- Base of a knee cushion that staff lift on and off a radiotherapy couch for each patient.
- Datum: couch centre line and the line through two locating pins.
- Pins: 10 mm across, 16 long, 340 apart. They belong to this part and drop into 10.5 mm holes of the leg plate below, which is 500 wide and 12 thick. The leg plate itself sits on 10 mm pins in 10.5 mm holes.
- Cushion: flat underside, 456 wide, reaching 315 from the pin line toward the feet and 205 toward the head.
- Room: with the couch fully to one side, the bore wall passes 283.4 from the centre line.
- Load: the legs press down with about 700 N, fully supported. Lifted with two hands, the whole weighs under 6 kg.
- Wiped with disinfectant; must not show strongly in X-ray images.
- 150 a year.

It lies flat on the leg plate, so the legs only squeeze it. What loads it is lifting, and the pins need a firm seat. Routed ABS sheet, 8 mm thick, does both without metal and without a mould. It must not be laser-cut: ABS this thick melts and chars, and gives off hydrogen cyanide.

The body is 464 × 528, a 4 mm border round the cushion. Two 10.2 mm holes take the pins, which are glued in and stand 8 below the plate.

For lifting, an ear on each side has a slot of 110 × 30. The bar outside the slot is 12 wide and ends 279 from the centre, 29 beyond the leg plate, so fingers get under it. The bore wall sets this width: it passes at 283.4, while the play of these pins and of those under the leg plate adds up to 0.25 + 0.25 = 0.5. A 16 mm bar would end at 283, which leaves 0.4, and could strike the wall. The 12 mm bar leaves 4.4, or 3.9 with all the play taken up. The ears measure 558 across.

Each 12 × 8 bar takes half the weight: 30 × 110 / 4 = 825 N mm, or 6.4 MPa, little for ABS. Outer corners are rounded to 8 and 25; where the ears meet the body the cutter leaves its own radius, which touches nothing.

The model, in build123d:

```python
"""Knee plate. x = 0 is the couch's centre line, the line through the pins lies at y = -1980, and +y points to the head; the underside is z = 0."""

from build123d import *

INDEX_D = 10
AID_PIN_X = 170
AID_PITCH = 40
AID_FIRST = -2540
AID_COUNT = 18
KNEE_INDEX = 14
KNEE_ROWS = [(-2295, 22), (-2250, 78), (-2110, 124), (-1950, 150), (-1870, 144), (-1800, 92), (-1775, 30)]  # y, height
KNEE_X, KNEE_PLATE_T, HANDLE_Y = 228, 8, -1960
SIDES = (1, -1)
STANDING = (Align.CENTER, Align.CENTER, Align.MIN)


def boss(d, z0, z1, at=((0, 0),), plane=Plane.XY, mode=Mode.ADD):
    """Round bosses that stand on a plane."""
    with Locations(*(plane.location * Pos(x, y, min(z0, z1)) for x, y in at)):
        Cylinder(d / 2, abs(z1 - z0), align=STANDING, mode=mode)


def bore(d, z0, z1, at=((0, 0),), plane=Plane.XY):
    boss(d, z0, z1, at, plane, Mode.SUBTRACT)


AID_Y = [AID_FIRST + k * AID_PITCH for k in range(AID_COUNT)]


def aid_pins(index):
    return [(s * AID_PIN_X, AID_Y[index]) for s in SIDES]


with BuildPart() as plate:
    with BuildSketch():
        with Locations((0, (KNEE_ROWS[0][0] + KNEE_ROWS[-1][0]) / 2)):
            RectangleRounded(2 * KNEE_X + 8, KNEE_ROWS[-1][0] - KNEE_ROWS[0][0] + 8, 8)
        with Locations((0, HANDLE_Y)):
            RectangleRounded(2 * KNEE_X + 102, 150, 25)  # leaves bars of 12, which clear the bore's wall
        with Locations(*((s * (KNEE_X + 24), HANDLE_Y) for s in SIDES)):
            SlotOverall(110, 30, rotation=90, mode=Mode.SUBTRACT)
    extrude(amount=KNEE_PLATE_T)
    bore(INDEX_D + 0.2, 0, KNEE_PLATE_T, aid_pins(KNEE_INDEX))

result = plate.part
```
